Pushing a button on a valve actuator must slide one gear out of mesh. This pin links the two, and the gear also spins on it at about 86 rpm. Heights are in mm from the top of the gearbox's floor plate, with the button up.

- Floor plate: 3.05 hole, -2.5 to 0; open below.
- Gear: 3.15 bore, top face at 20, pushed up by a spring of 4 to 10 N. Its teeth load the pin sideways with 32 N near height 18.
- Gearbox roof: 5 mm bore, 20.5 to 23.5.
- Module cover: underside at 51.5, 3.8 hole. A washer of 3.2 mm bore and a foam ring of 3 mm bore, 1.5 thick together when squeezed, seal it from below.
- Button: 2.92 bore, 58 to 64, gripped for good.
- Stroke: 4.5 down, with a 10° turn at the bottom.
- Damp; 10,000 a year.

The pin pushes down on the gear and up on the seal, so it needs two shoulders. A 4.95 mm middle runs from height 20 to 50, between 3 mm ends. The lower shoulder rests on the gear's top face; the upper one squeezes the washer and foam ring against the cover, which also stops the pin's upward travel.

The middle slides in the 5 mm roof bore and the lower end in the floor plate, so the gear sits between two guides. With 32 N near the upper guide, the 3 mm end bends at roughly 40 MPa.

The lower end starts at -3, so it is already through the plate and stays guided over the whole 4.5 mm stroke. The top reaches 64 and is pressed 6 mm into the button with 0.08 mm of interference. A plain end does not grip for good: it stretches the PC-ABS bore by 2.7%, and the plastic creeps loose or cracks. So the top 6 mm has a straight knurl, 3 mm over the crests and 0.2 mm deep. Its 19 valleys have a section of 0.73 mm² in all, twice the 0.37 mm² by which a plain end overfills the bore, so the crests bite in without stretching the whole bore. Each crest cuts a single track, where the staggered crests of a diamond knurl plough the bore all round on their way in. At height 61 a ring groove, 1 mm wide and 0.3 mm deep, lets the plastic spring back behind the crests, which holds the button against a pull. Stainless 420 resists damp and can be hardened against the spinning gear. It is turned and knurled, then ground, crests included, with 0.4 mm chamfers at both ends.

CAD program (OpenSCAD, mm):

```openscad
// Release pin. The top of the gearbox's floor plate, height 0 in the brief, is at z = 31.5 here.

$fn = 96;

BOX_Z = 29;
PINION_Z = [undef, [31.6, 41.5], [38.5, 47.2], [31.6, 48], [46.5, 51.5], [41.2, 49], [48.5, 52.5]];
AXLE_D = [undef, 6, 4, 3, 3, 3, 2.3];
AXLE_SLIP = 0.05;
STROKE = 4.5;
BUTTON_Z = [89.5, 98];
POCKET_Z = BUTTON_Z[0] - STROKE;
ROD_D = AXLE_D[4];
SOCKET_D = 5;
ROD_Z = [BOX_Z - 0.5, PINION_Z[4][1], POCKET_Z - 3.5, BUTTON_Z[1] - 2.5];  // its tip, shoulders and top
KNURL_COUNT = 19;  // valleys of the straight knurl that grips the button
KNURL_T = 0.2;
RING_Z = [BUTTON_Z[0] + 2.5, BUTTON_Z[0] + 3.5];  // groove round the knurl, where the plastic springs back
RING_T = 0.3;

// Revolves (r, z) corners about z.
module turned(profile) {
    rotate_extrude() polygon(profile);
}

r = ROD_D / 2;
body = (SOCKET_D - AXLE_SLIP) / 2;
tip = ROD_Z[0];
low = ROD_Z[1];
high = ROD_Z[2];
top = ROD_Z[3];

difference() {
    turned([
        [0, tip], [r - 0.4, tip], [r, tip + 0.4], [r, low], [body, low],
        [body, high], [r, high],
        [r, RING_Z[0]], [r - RING_T, RING_Z[0]], [r - RING_T, RING_Z[1]], [r, RING_Z[1]],
        [r, top - 0.4], [r - 0.4, top], [0, top]
    ]);
    // The knurl's valleys, 90 degree Vs that run out at the top
    for (k = [1 : KNURL_COUNT])
        rotate([0, 0, 360 * k / KNURL_COUNT])
            translate([r - KNURL_T, 0, BUTTON_Z[0]])
                linear_extrude(height = top - BUTTON_Z[0] + 1)
                    polygon([[0, 0], [KNURL_T + 0.05, -KNURL_T - 0.05], [KNURL_T + 0.05, KNURL_T + 0.05]]);
}
```
